A grease nipple on top of a farm machine's bearing housing has to stay clean between greasings. Its cover must come off by hand and not get lost. Heights are from the underside of the nipple's hexagon.

- Hexagon: 7.94 mm across flats, 3 mm high. Below it is a 6.35 mm thread.
- Above it is a 5 mm neck up to 6 mm. The round head is 6.5 mm across from 7.5 to 8.5 mm, and the top is at 10.5 mm.
- Flat iron lies 2.2 mm below the hexagon, in a spot 13 mm across. The nipple locks on its taper thread, so that gap stays open.
- The gun's coupler needs the head completely free.
- Dust, damp and grease, -15 to 80 °C.
- 20,000 a year.

A loose cap gets lost, so ring, tether and cup are one moulding. TPE is soft enough to snap on, and springy enough for a tether moulded in its loop to return to shape.

The ring goes on before the nipple is screwed in. Its 7 mm hole passes the 6.35 mm thread but not the hexagon. It is 1.3 mm thick in a 2.2 mm gap, so 0.9 mm stays free and the nipple never clamps it. At 12 mm across it fits the 13 mm spot.

The cup starts on top of the hexagon. A bead inside, 5.9 mm across, snaps under the 6.5 mm head, and the roof stands 1.9 mm above the nipple. A brim of 11.5 mm on the 10 mm cup gives fingers an edge to pull.

The tether is 3 × 0.9 mm, thin enough to bend while the cup hangs aside. The ring also carries a flat tab. Two slides in the mould free the loop, and the bead strips off the core.

CAD program (build123d, mm):

```python
"""Dust cap; z = 0 is under its ring, 1.3 below the underside of the nipple's hexagon."""

from build123d import *

NIPPLE_AF = 7.94
NIPPLE_HEX = 3
NIPPLE_HEAD = 6.5
CROWN_Z = 7.5
CAP_D, CAP_H, CAP_CROWN, BRIM_D, BRIM_T = 10, 15, 0.2, 11.5, 1
RING_D, RING_HOLE, RING_T = 12, 7, 1.3
CAP_MOUTH, CAP_TAPER = RING_T + NIPPLE_HEX, 0.1
STRAP_W, STRAP_T, LOOP_X, TAB_L = 3, 0.9, 5.2, 13
LOOP_Z = (CAP_H + RING_T - STRAP_T) / 2
CAP_BEAD = 0.3
ABOVE = (Align.CENTER, Align.CENTER, Align.MIN)


def cap_room():
    """The inside of the cup, with a bead that snaps under the nipple's head."""
    bore, crown = NIPPLE_HEAD / 2, RING_T + CROWN_Z
    with BuildPart() as room:
        with BuildSketch(Plane.XZ):
            Polygon((0, CAP_MOUTH), (RING_HOLE / 2, CAP_MOUTH), (bore - CAP_BEAD, crown - 2 * CAP_BEAD), (bore, crown),
                    (bore - CAP_TAPER, CAP_H - RING_T), (0, CAP_H - RING_T), align=None)
        revolve(axis=Axis.Z)
    return room.part


with BuildPart() as cap:
    with BuildSketch(Plane.XZ):  # ring and cup
        Polygon((0, 0), (NIPPLE_AF / 2, 0), (RING_D / 2, RING_T - BRIM_T), (RING_D / 2, RING_T), (0, RING_T), align=None)
        Polygon((0, CAP_MOUTH), (CAP_D / 2, CAP_MOUTH), (CAP_D / 2, CAP_H - RING_T), (BRIM_D / 2, CAP_H - BRIM_T),
                (BRIM_D / 2, CAP_H), (0, CAP_H + CAP_CROWN), align=None)
    revolve(axis=Axis.Z)
    with BuildSketch(Plane.XY.offset(RING_T)):  # tab
        SlotOverall(TAB_L, STRAP_W, align=(Align.MAX, Align.CENTER))
    extrude(amount=-STRAP_T)
    Cylinder(RING_HOLE / 2, RING_T, align=ABOVE, mode=Mode.SUBTRACT)
    with BuildSketch(Plane.YZ.offset(LOOP_X)):  # tether, moulded in its loop and not flat
        with Locations((0, RING_T - STRAP_T / 2)):
            Rectangle(STRAP_W, STRAP_T)
    revolve(axis=Axis((LOOP_X, 0, LOOP_Z), (0, -1, 0)), revolution_arc=180)
    add(cap_room(), mode=Mode.SUBTRACT)

result = cap.part
```
